We need a part that holds the aluminium rear sleeve of a dental handpiece to its steel housing, and that a repairer can undo.

Take the front face of the housing's land as z 0, forward positive, in mm. The land is 15.45 across, with two 3.2 wide channels cut lengthwise through it; its rear face rests on a shoulder of the sleeve. Ahead of z 0 the housing is a 14.15 journal. Round it the sleeve has an M16 × 0.5 inside thread, from z -0.8 to its end at z 4.3. A turning collar starts at z 4.45 and must not be touched.

A pull on the bur presses the land forward against this part with 45 N. A separate key takes any twist. The handpiece is steam sterilised at 134 °C. We build 10,000 a year.

The gap between journal and thread is under 1 mm, so the part is a thin threaded ring in stainless 303, turned and threaded from bar.

Its bore of 14.25 mm clears the journal by 0.05 mm all round and leaves a wall of just under 0.9 mm, measured to the thread's crests. The rear face overlaps the land by a ring 0.6 mm wide, about 24 mm² without the channels. The 45 N pull puts 1.9 MPa on it, so the thin ring is enough.

At 4.1 mm long it uses nearly all the thread, yet stays 0.2 mm inside the sleeve's end and 0.35 mm off the collar.

There is no room for a hexagon. Two notches, 2.2 mm wide and 1 mm deep, take a pin spanner from the front; one straight cut makes both. A 0.2 mm chamfer starts the thread. A weak threadlocker keeps it tight and still lets it be undone.

CAD program (CadQuery, mm):

```python
"""Sleeve nut."""

import cadquery as cq

LEAD_IN = 0.2
RUNNING = 0.05
SLEEVE_THREAD = 16
SLEEVE_NUT_L = 4.1
NOTCH_W = 2.2
NOTCH_L = 1
COLLAR_BORE = 14.2

nut = (
    cq.Workplane("XY")
    .circle(SLEEVE_THREAD / 2)
    .extrude(SLEEVE_NUT_L)
    .faces("<Z")
    .edges()
    .chamfer(LEAD_IN)
    .cut(cq.Workplane("XY").circle((COLLAR_BORE + RUNNING) / 2).extrude(SLEEVE_NUT_L))
)

notch = cq.Workplane("XY", origin=(0, 0, SLEEVE_NUT_L)).box(
    2 * SLEEVE_THREAD, NOTCH_W, 2 * NOTCH_L
)

result = nut.cut(notch)
```
